- Joins the two cheeks of a fork, which hold a camera head, to the tilting platform below.
- Datum: centre of the platform's top face; x across, y fore and aft, z up.
- Platform: 110 x 90, with M5 threads at (±45, ±32) and a central window 66 x 52, corner radius 8, through which the head's plug passes.
- Cheeks: 10 thick, 44 deep at the foot. They lean outward 6°, and their inner faces pass x ±52 at z 36. Each takes three M4 screws from below, at y -14, 0 and 14.
- Head: underside at z 12 over the middle 72 mm, rising toward the sides.
- Moment from weight and wind: up to 12 N m fore and aft.
- Outdoors, 45 °C, rain.
- Quantity: 50 a year.

This is a flat plate with accurate holes on both faces, so I mill it from 6061 and countersink it from below. At 6 mm thick it leaves 6 mm of air under the head.

The main plate is 102 x 80. At its top face the leaning cheeks stand between x 48.9 and 58.9, mostly outside the main plate's edge, so ears 118 wide and 46 deep carry them over their full foot. The M4 screws sit at x 53.9, in the middle of each cheek, with their heads sunk flush so that the plate lies flat on the platform. Only 0.7 mm of land remains outside each countersink, which is the tightest spot. Four M5 screws from above hold the plate down. Over their 64 mm pitch, 12 N m is about 95 N a screw. The window repeats the platform's, so the plug passes both.

The part in build123d (millimetres):

```python
"""Fork foot."""

import math
from build123d import *

CLEAR = {2: 2.4, 3: 3.4, 4: 4.5, 5: 5.5, 6: 6.6}  # clearance holes
SINK = 2.24  # head of an ISO 10642 screw, in thread diameters
PLATFORM_Z = 240
GLAND_WINDOW = (66, 52, 8)
FOOT_SIZE, FOOT_EARS, FOOT_T = (102, 80), (118, 46), 6
FOOT_SCREWS = [(x, y) for x in (-45, 45) for y in (-32, 32)]
LEAN = 6  # of the head's sides and the cheeks
CHEEK_T = 10
CHEEK_FOOT_SCREWS = (-14, 0, 14)
HEAD_Z = 252
JAW = (52, 24)
CHEEK_Z = PLATFORM_Z + FOOT_T
CHEEK_X = JAW[0] - (HEAD_Z + JAW[1] - CHEEK_Z) * math.tan(math.radians(LEAN))
DOWN = (Align.CENTER, Align.CENTER, Align.MAX)


def level(z, down=False):
    """A face at height z that looks up, or down."""
    return Location((0, 0, z), (0, 180 * down, 0))


def spots(points, z, down=False):
    return Locations(*[Pos(x, y) * level(z, down) for x, y in points])


def bore(d, depth):
    Cylinder(d / 2, depth, align=DOWN, mode=Mode.SUBTRACT)


def sunk(d, depth, mouth):
    """A hole with a 90 degree countersink."""
    bore(d, depth)
    Cone(d / 2, mouth / 2, (mouth - d) / 2, align=DOWN, mode=Mode.SUBTRACT)


def corners(face, inner):
    """The sharp corners of a face: those that point into it (inner), or out of it."""
    found = []
    for vertex in face.vertices():
        at = Vector(vertex)
        ways = [e.tangent_at(0) if (e.position_at(0) - at).length < 1e-4 else -e.tangent_at(1) for e in face.edges() if not e.is_closed and any((Vector(v) - at).length < 1e-4 for v in e.vertices())]
        if len(ways) == 2 and (middle := ways[0] + ways[1]).length > 0.05 and face.is_inside(at + middle.normalized() * 0.05) != inner:
            found.append(vertex)
    return found


CHEEK_FEET = [(s * (CHEEK_X + CHEEK_T / 2), y) for s in (-1, 1) for y in CHEEK_FOOT_SCREWS]

with BuildPart() as foot:
    with BuildSketch() as outline:
        RectangleRounded(*FOOT_SIZE, 6)
        RectangleRounded(*FOOT_EARS, 2)
        fillet(corners(outline.face(), inner=True), 4)
        RectangleRounded(*GLAND_WINDOW, mode=Mode.SUBTRACT)
        with Locations(*FOOT_SCREWS):
            Circle(CLEAR[5] / 2, mode=Mode.SUBTRACT)
    extrude(amount=FOOT_T)
    with spots(CHEEK_FEET, 0, down=True):
        sunk(CLEAR[4], FOOT_T, SINK * 4)

result = foot.part
```
